We need 2,400 of these a year. Each is the fixed half of a rod joint on a fast picking robot: a ball on a stem, screwed into an aluminium part.

Take the ball's centre as datum. The rod's acetal seat is Ø20.06 and runs dry. Its mouth is 10.5 mm in radius and lies 2 mm past the centre toward the stem. The rod leans up to 44° across the stem in use, and must stay free up to 53° for an overrun. The aluminium face lies 28 mm from the centre, with an M10 thread through 44 mm of metal; a second stud enters from the far side.

The rod pushes and pulls along its own axis with up to 1.3 kN, reversing at every pick. Damp air and wiping down are normal.

A dry plastic seat wants a hard, smooth ball that doesn't rust, and the stem sees fatigue. I turn the stud from quenched and tempered 420 stainless, harden ball and neck, and grind the ball to Ø20.

The neck is a compromise between lean and strength. At 53° the seat's mouth passes 10.5 × cos 53° − 2 × sin 53° = 4.7 mm from the axis, so a Ø9 neck just clears. The nominal bending stress there is 1,300 × 12 / 71.6 = 218 MPa. An R6 blend leads into a cone that widens to the Ø18 collar.

Tightened to 30 N m, the M10 thread pulls with about 15 kN. That keeps the collar shut up to roughly 42 N m, against 1.3 kN × 28 mm = 36. Flats 16 mm apart take the spanner. The thread ends 17 mm in, so two studs share the hole.

The part in CadQuery (millimetres):

```python
"""Ball stud."""

import math
import cadquery as cq

BALL_T = 50
ARM_WIDTH = 44
BALL_D = 20
NECK_D = 9
NECK_END = 12
NECK_FILLET = 1.5
NECK_BLEND = 6
STUD_COLLAR_D, STUD_COLLAR_START, STUD_FLATS, STUD_THREAD, STUD_RELIEF = 18, 21, 16, (10, 17), (7.7, 3)
STUD_REACH, RELIEF_FILLET = BALL_T - ARM_WIDTH / 2, 1


def stud_section():
    """The ball stud's half section: the ball's centre at the origin, the thread toward -z."""
    ball, neck, collar, (thread, length), (relief, width) = BALL_D / 2, NECK_D / 2, STUD_COLLAR_D / 2, STUD_THREAD, STUD_RELIEF
    end = -STUD_REACH - length
    # centre of the fillet between the ball and the neck
    x = neck + NECK_FILLET
    z = -math.sqrt((ball + NECK_FILLET) ** 2 - x**2)
    k = ball / (ball + NECK_FILLET)
    return (
        cq.Workplane("XZ")
        .moveTo(0, ball)
        .threePointArc((ball, 0), (k * x, k * z))
        .tangentArcPoint((neck, z), relative=False)
        .lineTo(neck, -NECK_END)
        .lineTo(collar, -STUD_COLLAR_START)
        .lineTo(collar, -STUD_REACH)
        .lineTo(relief / 2, -STUD_REACH)
        .lineTo(relief / 2, -STUD_REACH - width)
        .lineTo(thread / 2, -STUD_REACH - width)
        .lineTo(thread / 2, end + 1)
        .lineTo(thread / 2 - 1, end)
        .lineTo(0, end)
        .close()
    )


stud = stud_section().revolve(360, (0, 0), (0, 1))
stud = stud.edges("%CIRCLE").edges(cq.selectors.NearestToPointSelector((0, 0, -NECK_END))).fillet(NECK_BLEND)
stud = (
    stud.edges("%CIRCLE")
    .filter(lambda e: abs(e.radius() - STUD_RELIEF[0] / 2) < 1e-4)
    .fillet(RELIEF_FILLET)
)

flats = (
    cq.Workplane("XY", origin=(0, 0, -STUD_REACH))
    .pushPoints([(side * (STUD_FLATS + BALL_D) / 2, 0) for side in (-1, 1)])
    .box(BALL_D, 2 * BALL_D, STUD_REACH - NECK_END, centered=(True, True, False))
)

result = stud.cut(flats)
```
